- Main floor of a ten-inch quadcopter: four arms are drawn up against its underside, and boards, standoffs and camera stand on it.
- Datum: the centre of the board stack, x to the nose.
- Arms below take M3 screws at (±15.25, ±15.25), (±24, ±20) and (±35.5, ±9.5). The first four screws run on up through the boards.
- Clamp plate under the arms, held by the same screws: 3 mm thick, 84 mm long, centred on the datum, with a 16 mm centre hole.
- Standoffs, 5 mm across with M3 threads: (±35.5, ±9.5), (90, ±15.5), (−98, ±10).
- Video transmitter: M3 on a 30.5 mm square centred at x = −65, screwed from above.
- Two upright camera plates, 2.5 mm thick, centred at y = ±10.75, each with 7 mm tabs at x = 79 and 96. They must not rattle.
- Load: 41 N up at each motor, which presses 1.3 kN across the centre line between left and right arms.
- Screws must find their thread without a spanner inside the body.
- 2,000 a year, used outdoors in dry weather.

The deck has to join many patterns in one flat piece, so it is routed from 2.5 mm sheet, 208 mm long and about 50 mm wide. 6061-T6 is soft enough for clinch nuts, which give the captive threads: twelve 4.2 mm holes take them, at the stack, the outer arm screws and the transmitter. The eight standoffs have their own threads, so their holes are 3.2 mm clearance.

The 1.3 kN crosses the centre line. Counting only the 84 mm above the clamp plate, less the 16 mm centre hole, the stress is 1,300/(68 × 2.5) = 8 MPa.

The camera slots are 2.6 mm wide with round ends, 8.9 mm overall. The square corners of a 7 mm tab meet those ends almost without play, and a round cutter leaves them anyway. A 7 mm hole lies at x = 51.

CAD program (FreeCAD, mm):

```python
"""Deck."""

import math
import FreeCAD as App
import Part
from FreeCAD import Vector

DECK_T = 2.5
CHEEK_T = 2.5
M3_CLEAR = 3.2
PRESS_NUT_HOLE = 4.2
QUARTERS = [(-1, -1), (1, -1), (1, 1), (-1, 1)]  # rear right, front right, front left, rear left
SIDES = (-1, 1)
STACK_PITCH = 30.5  # standard 30.5 x 30.5 M3 board pattern
STACK_AT = (STACK_PITCH / 2, STACK_PITCH / 2)
ARM_NUT_AT, MID_POST_AT, NOSE_POST_AT, TAIL_POST_AT = (24, 20), (35.5, 9.5), (90, 15.5), (-98, 10)
CLAMP_VENT_D = 16
DECK_HALF = [(102, 4, 2), (105, 7.5, 2), (105, 15, 2), (98, 21, 6), (88, 23, 4), (82, 17, 3), (48, 19, 6), (38, 23, 6), (24, 25, 5),
             (12, 21.5, 10), (-12, 21.5, 10), (-24, 25, 5), (-38, 23, 6), (-44, 20.2, 4), (-54, 20.2, 3.5), (-57, 12, 3), (-73, 12, 3),
             (-76, 20.2, 3), (-84.5, 20.2, 3.5), (-87, 12.5, 2), (-94, 16, 3), (-103, 15, 3)]
DECK_HOLE_X, DECK_HOLE_D = 51, 7
CAMERA_W = 19
TAB_PLAY = 0.1
TAB_SLOT_L = 6.3
LOWER_TABS_X = (79, 96)
CHEEK_Y = (CAMERA_W + CHEEK_T) / 2
VTX_X = -65


def rounded(corners):
    """A face through corners (x, y, radius)."""
    points = [Vector(c[0], c[1], 0) for c in corners]
    arcs = []
    for k, (corner, here) in enumerate(zip(corners, points)):
        back, ahead = (points[k - 1] - here).normalize(), (points[(k + 1) % len(points)] - here).normalize()
        half, radius = math.acos(back.dot(ahead)) / 2, corner[2]
        run, bulge = radius / math.tan(half), radius / math.sin(half) - radius
        arcs.append((here + back * run, here + (back + ahead).normalize() * bulge, here + ahead * run))
    edges = []
    for arc, following in zip(arcs, arcs[1:] + arcs[:1]):
        edges.append(Part.Arc(*arc).toShape())
        edges.append(Part.LineSegment(arc[2], following[0]).toShape())
    return Part.Face(Part.Wire(edges))


def both_sides(half):
    """Corners of the left half, and their mirror images on the right."""
    return half + [(x, -y, r) for x, y, r in reversed(half) if y]


def four(at):
    return [(sx * at[0], sy * at[1]) for sx, sy in QUARTERS]


def pair(at):
    return [(at[0], side * at[1]) for side in SIDES]


def slot(at, separation, width):
    """A cutter for a slot along x, its end centres separation apart."""
    x, y = at
    a, r = separation / 2, width / 2
    edges = [
        Part.LineSegment(Vector(x - a, y - r, 0), Vector(x + a, y - r, 0)).toShape(),
        Part.Arc(Vector(x + a, y - r, 0), Vector(x + a + r, y, 0), Vector(x + a, y + r, 0)).toShape(),
        Part.LineSegment(Vector(x + a, y + r, 0), Vector(x - a, y + r, 0)).toShape(),
        Part.Arc(Vector(x - a, y + r, 0), Vector(x - a - r, y, 0), Vector(x - a, y - r, 0)).toShape(),
    ]
    face = Part.Face(Part.Wire(edges))
    face.translate(Vector(0, 0, -1))
    return face.extrude(Vector(0, 0, DECK_T + 2))


def hole(at, diameter):
    return Part.makeCylinder(diameter / 2, DECK_T + 2, Vector(at[0], at[1], -1))


POSTS = four(MID_POST_AT) + pair(NOSE_POST_AT) + pair(TAIL_POST_AT)
VTX_SCREWS = [(VTX_X + x, y) for x, y in four(STACK_AT)]

deck = rounded(both_sides(DECK_HALF)).extrude(Vector(0, 0, DECK_T))

cutters = [slot(p, TAB_SLOT_L, CHEEK_T + TAB_PLAY) for x in LOWER_TABS_X for p in pair((x, CHEEK_Y))]
cutters.append(hole((0, 0), CLAMP_VENT_D))
cutters.append(hole((DECK_HOLE_X, 0), DECK_HOLE_D))
cutters += [hole(p, M3_CLEAR) for p in POSTS]
cutters += [hole(p, PRESS_NUT_HOLE) for p in four(STACK_AT) + four(ARM_NUT_AT) + VTX_SCREWS]

result = deck.cut(cutters)
Part.show(result)
```
